The tyre for an inspection robot that steers by dragging its wheels sideways, over mud, joists and plastic sheet. It is glued to a rim with two bead channels, each 4 wide, 2 deep and 94 across at the bottom, lying from 34 to 38 either side of the wheel's middle plane. A foam ring 157 across and 76 wide fills it and carries the load: 11.5 N standing, 92 N on landing. The robot's belly hangs 33.7 below the axle and must clear the floor by 45; the whole robot must pass a 200 high opening. The body's side is 47 inboard of the middle plane, and the next axle is 224 away. Yearly quantity: 1,200.

The belly asks for a radius of at least 79 and the opening allows 100. At 85.5 the tyre leaves nearly 7 for sag and 29 under the opening's edge.

Natural rubber, compression moulded, gives grip and tear strength. The foam carries the weight, so the casing is only 1.6 thick and bends easily over edges. Its feet fill the 4 mm channels for gluing.

The tread has 21 pitches of six knobs. They stand about 5 above the casing at the crown, and their sides taper by 7° to leave the mould. Fine 0.8 mm grooves in their tops add edges on smooth sheet. Tie bars brace the middle knobs, and a rib links the shoulder knobs, which take the sideways drag in a turn. The tyre is 88 wide, which leaves 3 to the body.

The part in CadQuery (millimetres):

```python
"""Tyre."""

import math
import cadquery as cq

TREAD_PITCHES, CROWN_R, KNOB_TOP_R, KNOB_DRAFT, SIPE = 21, 120, 85.3, 7, 0.8
CENTRE_KNOB_AT, MID_KNOB_AT, SHOULDER_KNOB_AT = 6, 22, 37.5
CENTRE_KNOB = [(-4.8, 4.2), (5, 5.3)]  # half outlines: (outward along the axis, round the tyre)
MID_KNOB = [(-6, 3.2), (-4, 4.9), (4, 4.9), (5.8, 2.6)]
SHOULDER_KNOB = [(-7, 2), (-4.5, 5.2), (6.8, 5.6)]
TIE_BAR, TIE_BAR_R, TIE_BAR_SAG = [(-17.5, 3.7), (0, 2.5), (17.5, 3.7)], 83.8, 1.8
SEAM_R, SEAM_W = 83.5, 1
SHOULDER_RIB = [(70.2, 38), (72.2, 38.8), (71.4, 41.4), (66, 41)]  # it links the shoulder knobs at the sidewall's edge: (radius, half width)
CARCASS_R, CARCASS_WALL = 80, 1.6
CARCASS = [(76.6, 28), (73.3, 36), (68.5, 40.4), (62, 42.2), (55, 41.6), (49.4, 39.8)]  # (radius, half width)
LINER = [(75, 27.6), (72, 35.1), (67.7, 39), (61.9, 40.6), (55.3, 40), (51.4, 38.2)]
BEAD_R = 47
BEAD_IN = 34
BEAD_OUT = 38
FLANGE_R = 49
BOND = 0.1
SIDES = (-1, 1)


def both(points):
    """Points (x, ...) on both sides of the tyre's middle plane."""
    return [(side * x, *rest) for x, *rest in points for side in SIDES]


def turned(points):
    """A body of revolution about z, from (radius, z) points."""
    return cq.Workplane("XZ").polyline(points).close().revolve(360, (0, 0, 0), (0, 1, 0))


def drafted(top, half_outline, depth):
    """A block that widens by the knobs' draft from its top plane down."""
    points = [*half_outline, *((u, -v) for u, v in reversed(half_outline))]
    upper = cq.Workplane(top).polyline(points).close()
    lower = (
        cq.Workplane(top)
        .workplane(offset=-depth)
        .polyline(points)
        .close()
        .offset2D(depth * math.tan(math.radians(KNOB_DRAFT)), "intersection")
    )
    return cq.Workplane(obj=cq.Solid.makeLoft([upper.val(), lower.val()], True))


def knob(at, half_outline, depth, sipe_at, sipe_size, sipe_open=0):
    """A tread block, square to the crown at its distance from the middle. Its sipe is a ring, or a U that opens outward (1) or inward (-1)."""
    lean = math.asin(at / CROWN_R)
    top = cq.Plane(
        origin=(KNOB_TOP_R - CROWN_R * (1 - math.cos(lean)), 0, at),
        xDir=(-math.sin(lean), 0, math.cos(lean)),
        normal=(math.cos(lean), 0, math.sin(lean)),
    )
    island = (
        cq.Workplane(top)
        .center(sipe_at + sipe_open * SIPE, 0)
        .rect(sipe_size[0] - 2 * SIPE * (not sipe_open), sipe_size[1] - 2 * SIPE)
        .extrude(-SIPE)
    )
    sipe = cq.Workplane(top).center(sipe_at, 0).rect(*sipe_size).extrude(-SIPE).cut(island)
    return drafted(top, half_outline, depth).cut(sipe)


def tread_pitch():
    """One pitch of the tread: a row of two centre and two shoulder knobs, then two knobs on a tie bar."""
    row = [
        knob(CENTRE_KNOB_AT, CENTRE_KNOB, 6.5, 0.2, (4.6, 4.6)),
        knob(SHOULDER_KNOB_AT, SHOULDER_KNOB, 12.5, -1, (8, 5.2), -1),
    ]
    mid = knob(MID_KNOB_AT, MID_KNOB, 7, 2.3, (5, 5), 1)

    top = cq.Plane(origin=(TIE_BAR_R, 0, 0), xDir=(0, 0, 1), normal=(1, 0, 0))
    half = TIE_BAR[-1][0]
    saddle = (half**2 + TIE_BAR_SAG**2) / (2 * TIE_BAR_SAG)
    hollow = (
        cq.Workplane("XZ", origin=(TIE_BAR_R - TIE_BAR_SAG + saddle, 0, 0))
        .circle(saddle)
        .extrude(6, both=True)
    )
    slits = cq.Workplane(top).pushPoints(both([(7.5, 0)])).rect(11, SIPE).extrude(-TIE_BAR_SAG - 0.5)
    bridge = drafted(top, TIE_BAR, 6).cut(hollow).cut(slits).union(mid).union(mid.mirror("XY"))

    return [
        *row,
        *(k.mirror("XY") for k in row),
        bridge.rotate((0, 0, 0), (0, 0, 1), 180 / TREAD_PITCHES),
    ]


def casing(crown_r, side, foot):
    """The tyre's section within one of its surfaces: a crown arc, two sidewalls, and the points of the foot."""
    flip = lambda points: [(r, -z) for r, z in points]
    return (
        cq.Workplane("XZ")
        .moveTo(*flip(side)[0])
        .threePointArc((crown_r, 0), side[0])
        .spline(side[1:], includeCurrent=True)
        .polyline([*foot, *flip(foot)[::-1], flip(side)[-1]], includeCurrent=True)
        .spline(flip(side)[-2::-1], includeCurrent=True)
        .close()
    )


room = casing(
    CARCASS_R - CARCASS_WALL, LINER, [(FLANGE_R + 0.5, BEAD_IN), (0, BEAD_IN)]
).revolve(360, (0, 0, 0), (0, 1, 0))

tyre = casing(
    CARCASS_R, CARCASS, [(CARCASS[-1][0], BEAD_OUT), (BEAD_R + BOND / 2, BEAD_OUT)]
).revolve(360, (0, 0, 0), (0, 1, 0))
tyre = tyre.union(
    turned([(CARCASS_R - 1, -0.8 * SEAM_W), (SEAM_R, -SEAM_W / 2), (SEAM_R, SEAM_W / 2), (CARCASS_R - 1, 0.8 * SEAM_W)])
)
for side in SIDES:
    tyre = tyre.union(turned([(r, side * z) for r, z in SHOULDER_RIB]))

pitch = tread_pitch()
tread = [
    part.rotate((0, 0, 0), (0, 0, 1), i * 360 / TREAD_PITCHES).val()
    for i in range(TREAD_PITCHES)
    for part in pitch
]
tyre = tyre.union(cq.Workplane().newObject(tread))

result = tyre.cut(room)
```
